A 200 kg beam robot is craned onto its press by two M10 eye bolts on top of its steel beam. The beam's wall is only 6 mm thick, too little thread for them, so each bolt needs a local reinforcement.

Measured from the bolt's axis and the beam's top face:
- a rail's foot begins 20.5 mm to one side;
- guide blocks pass overhead, their underside 12.6 mm above the beam;
- the eye bolts are taken out before the robot runs.

Load: if one sling goes slack, a single bolt carries the whole robot, 2 kN. The beam is mild steel, and is machined and painted after all its fittings are on. Yearly need: 600.

The blocks leave 12.6 mm of height. A pad 8 mm thick keeps 4.6 mm clear under them and, with the 6 mm wall, gives the bolt 14 mm of thread. Taking half the thread's cylinder as metal, the shear at 2 kN is 2,000/(0.5 x 3.14 x 10 x 14) = 9 MPa.

The pad is 30 mm square, so its edge stays 5.5 mm from the rail's foot. That leaves room for a 3 mm weld all round, but not for the torch once the foot, 11 mm high on that side, is in place; so the pad is welded on before the foot. Corners of 4 mm radius let that weld run on without a stop.

S235 suits the mild steel beam, and the outline is a simple laser cut. The M10 hole is tapped after welding, through pad and wall in one go; threads cut separately would not line up.

The model, in build123d:

```python
"""Lifting pad."""

from build123d import *

X, Y, Z = Vector(1, 0, 0), Vector(0, 1, 0), Vector(0, 0, 1)
CUT = Mode.SUBTRACT
ABOVE = (Align.CENTER, Align.CENTER, Align.MIN)
LIFTING_PAD = (30, 8)
EYE_BOLT = 10


def pair(half, middle=0):
    return middle - half, middle + half


def seat(at, way, side=None):
    """A place whose z points along way: where a screw's head bears, or a nut stands."""
    return Plane(at, x_dir=side, z_dir=way).location


def seats(points, way, side=None):
    return [seat(at, way, side) for at in points]


def outline(*corners):
    """A face through corners (u, v), or (u, v, radius) where one is rounded."""
    with BuildSketch() as sketch:
        Polygon(*[corner[:2] for corner in corners], align=None)
        for corner in corners:
            if len(corner) > 2:
                fillet(sketch.vertices().sort_by_distance((*corner[:2], 0))[0], corner[2])
    return sketch.sketch


def rectangle(u0, u1, v0, v1, r=None):
    return outline(*[(u, v, r) if r else (u, v) for u, v in ((u0, v0), (u1, v0), (u1, v1), (u0, v1))])


def prism(section, along, start, end, mode=Mode.ADD):
    """Extrudes a section along an axis. Its u, v are y, z along X; x, z along Y; x, y along Z."""
    plane = Plane.YZ.offset(start) if along == X else Plane.XZ.offset(-start) if along == Y else Plane.XY.offset(start)
    extrude(plane * section, end - start, dir=along, mode=mode)


def rounds(points, way, d, length, mode=Mode.ADD):
    with Locations(*seats(points, way)):
        Cylinder(d / 2, length, align=ABOVE, mode=mode)


def disc(d, z0, z1, mode=Mode.ADD):
    rounds([(0, 0, z0)], Z, d, z1 - z0, mode)


def rounded_square(size, r):
    return rectangle(*pair(size / 2), *pair(size / 2), r)


size, thick = LIFTING_PAD
with BuildPart() as part:
    prism(rounded_square(size, 4), Z, 0, thick)
    disc(EYE_BOLT, 0, thick, CUT)  # tapped in one go with the beam's wall

result = part.part
```
